- Connects a pulldown bar to its cable in a home gym.
- The bar is a 25 mm steel tube with a 2 mm wall. It is straight for 60 mm either side of its middle.
- A snap hook of 5 mm wire clips on, 46 mm from the bar's axis, at mid-length. It must go in and out by hand and swing freely.
- Pull: 472 N from the weights, about 520 N with friction.
- Hands pass close by, so no sharp corners.
- One in each gym, 20,000 a year.

A flat 3 mm S235 stamping is enough for 520 N. It is a triangle with its 80 mm base along the bar, inside the straight length. That base spreads the pull over the thin tube wall and gives a long weld.

The hook's hole is 11 mm, an easy fit for 5 mm wire. The tip has an 11 mm radius about the same centre, so 5.5 mm of metal surrounds the hole. The two sides of the hole together have 2 x 5.5 x 3 = 33 mm², which 520 N loads to 16 MPa.

The rounded tip also keeps corners away from the hands, and tumbling takes off the burrs. The lug is welded to the bar and powder-coated with it.

The model, in CadQuery:

```python
"""Lat lug."""

import cadquery as cq

BAR = (25, 2)
T = 3
THIN = 2
M10 = 11
LAT_LUG = 46


lug = (
    cq.Workplane("XY")
    .polyline([(BAR[0] / 2, -40), (LAT_LUG + 18, 0), (BAR[0] / 2, 40)])
    .close()
    .extrude(T / 2, both=True)
    .edges("|Z and >X")
    .fillet(11)
    .edges("|Z and <X")
    .fillet(THIN)
    .faces(">Z")
    .workplane(origin=(LAT_LUG, 0, 0))
    .hole(M10)
)

result = lug
```
